Equipment on a firefighting robot's deck is bolted down through long slots in the sheet. Under each slot lies one of these parts, which holds the nuts at any place along it.

- 150 a year, three to a robot.
- Height between hatch and deck: 30 mm.
- Length: inside an opening from y −408 to 464, counted to the rear from a line across the hull, 507 mm behind the face of its nose.
- Nuts: M8, 19 wide, 20 long and 8 high, with a neck 9.6 wide. They slide in from an end and must pass the whole length.
- Deck slots: 12 mm wide, but 22 mm from y −403 to −377, where a nut can be dropped in from above.
- Bolt tips reach 12.4 mm below the deck's underside.
- Pull on one nut: 1 kN.
- Below: the hatch and its seat, 10 mm in all, then cross bars with blind M5 threads at y −317, −82, 153 and 388.
- Water runs through the slots.

A 30 mm square T-slot extrusion in 6063-T6 fills the height and already has the channel, so only sawing, drilling and one short milled cut remain. The length is 869 mm, from y −406 to 463.

The slot's mouth is 10 wide with lips 4 thick, over a channel 20 wide for the nuts. Half of the 1 kN pull bends each lip over a lever of 2.75 mm: 1,375 N mm on 20 × 4² / 6 = 53 mm³, or 26 MPa.

Below the nut channel the slot narrows to 10 again, down to a floor 8 thick. Four 5.5 mm holes there take M5 × 25 cap screws, which leave 7 mm of thread in the cross bars. Their heads end 17 mm below the rail's top, while nuts and bolt tips end at about 12, so the nuts slide over them. The same screws press the hatch down on its seat.

Nuts can be added with the rail in place. None gets in at its ends, which lie 2 and 1 mm from the opening's edges, and plain lips would stand 10 mm apart under the wide part of the deck's slot, where a nut needs 19. So both lips are milled away from the front end to y −377, a cut 29 mm long, 20 wide and 4 deep. An 8 mm cutter leaves radii of 4 mm in its corners; ahead of them, 22 mm of the deck's wide part lie over the cut's full width, and a nut is 20 long. Nothing holds a nut in the cut itself: to have lips over its whole length, a nut's bolt must stand at y −367 or further back.

The model, in build123d:

```python
"""Deck rail, drawn along x, which stands for the hull's y; its top is at z = 0."""

from math import radians, tan
from build123d import *

CUT = Mode.SUBTRACT
CLEAR = {3: 3.4, 4: 4.5, 5: 5.5, 6: 6.6, 8: 9, 10: 11, 12: 13.5}
CROSS_Y = (-317, -82, 153, 388)
RAIL, RAIL_FRONT, RAIL_REAR = 30, -406, 463
RAIL_SLOT = [(5, 0), (5, -4), (10, -4), (10, -13), (5, -13), (5, -22)]  # half of the T-slot, down from the rail's top
ENTRY_END, ENTRY_R = -377, 4  # nuts drop in between the front end and here; the corners are left by an 8 mm cutter


def mirrored(half):
    """An outline made of a half and its mirror image about x = 0."""
    return list(half) + [(-p[0], *p[1:]) for p in reversed(half)]


def outline(corners, plane=Plane.XY):
    """A face through corners (x, y) or (x, y, radius)."""
    points, ends, edges = [Vector(*c[:2]) for c in corners], [], []
    for k, (corner, p) in enumerate(zip(corners, points)):
        back, on = (points[k - 1] - p).normalized(), (points[(k + 1) % len(points)] - p).normalized()
        reach = corner[2] / tan(radians(back.get_angle(on)) / 2) if len(corner) > 2 else 0
        ends.append((p + back * reach, p + on * reach, -back))
    for k, (start, end, way) in enumerate(ends):
        if (start - ends[k - 1][1]).length > 1e-6:
            edges.append(Edge.make_line(ends[k - 1][1], start))
        if (end - start).length > 1e-6:
            edges.append(Edge.make_tangent_arc(start, way, end))
    return plane * Face(Wire(edges))


def prism(corners, low, high, plane=Plane.XY, mode=Mode.ADD):
    extrude(outline(corners, plane.offset(low)), high - low, dir=plane.z_dir, mode=mode)


def rounds(d, low, high, at=((0, 0),), plane=Plane.XY, mode=Mode.ADD):
    with BuildSketch(plane.offset(low), mode=Mode.PRIVATE) as circles:
        with Locations(*at):
            Circle(d / 2)
    extrude(circles.sketch, high - low, dir=plane.z_dir, mode=mode)


def holes(d, low, high, at=((0, 0),), plane=Plane.XY):
    rounds(d, low, high, at, plane, CUT)


SIDE = Plane.YZ  # sketches of (y, z), along x
RAIL_SECTION = mirrored(RAIL_SLOT[::-1] + [(RAIL / 2, 0), (RAIL / 2, -RAIL)])

with BuildPart() as rail:
    prism(RAIL_SECTION, RAIL_FRONT, RAIL_REAR, SIDE)
    holes(CLEAR[5], -RAIL, 0, [(y, 0) for y in CROSS_Y])
    half, low = RAIL_SLOT[2]  # the lips are milled away to the channel's full width
    prism([(RAIL_FRONT, -half), (ENTRY_END, -half, ENTRY_R), (ENTRY_END, half, ENTRY_R), (RAIL_FRONT, half)], low, 0, mode=CUT)

result = rail.part
```
